- A wobble damper is a sealed aluminium tube half full of silicone oil. It needs an end closure that also lets the oil in.
- Tube: 6061, 40 mm outside, 37 mm bore, 390 mm long. Its end face is the datum.
- The finished damper slides end first through clamps with a 40.3 mm bore.
- Filling port: an M5 × 5 sealing screw with a ring under its head, entering from outside.
- Pressure: 1 bar against vacuum, plus about 0.3 bar from the oil at 15 g.
- No leak is allowed in flight, at -20 to 50 °C.
- Yearly need: two, one for each end.

Two things set the shape: a tight weld, and a damper that still passes its clamps. The cap is turned from 6061-T6, the tube's alloy, so the joint can be welded.

A plug 36.6 mm across enters the 37 mm bore by 3 mm and centres the cap. Its leading edge is bevelled. Outside the tube the flange is only 38.8 mm across, which leaves a step 0.6 mm wide for the weld. 6061 tends to crack when welded without filler, so 4043 filler is used. That bead is wider than the step, and is dressed down to the tube's 40 mm before the damper goes through its clamps. The 0.4 mm throat that is left carries the 140 N of pressure at about 3 MPa.

Pressure asks for very little. At 1.3 bar a plate 5 mm thick sees about 1.24 × 0.13 × 18.5² / 5² = 2 MPa, and about twice that at the screw's hole. The sealing screw sets the thickness instead: plug and 2 mm flange together give its M5 thread the full 5 mm. The thread is central, so it is made in the same lathe setting.

The part in CadQuery (millimetres):

```python
"""Damper cap."""

import cadquery as cq

DAMPER_D = 40
DAMPER_WALL = 1.5

DAMPER_BORE_R = DAMPER_D / 2 - DAMPER_WALL
DAMPER_CAP = [(0, -3), (DAMPER_BORE_R - 0.7, -3), (DAMPER_BORE_R - 0.2, -2.5), (DAMPER_BORE_R - 0.2, 0), (DAMPER_D / 2 - 0.6, 0),
              (DAMPER_D / 2 - 0.6, 1.5), (DAMPER_D / 2 - 1.1, 2), (0, 2)]  # the weld fills the step and is dressed to the tube's diameter


def make_damper_cap():
    return (
        cq.Workplane("XZ")
        .polyline(DAMPER_CAP)
        .close()
        .revolve(360, (0, 0), (0, 1))
        .cut(cq.Workplane("XY", origin=(0, 0, -3)).circle(5 / 2).extrude(5))
    )


result = make_damper_cap()
```
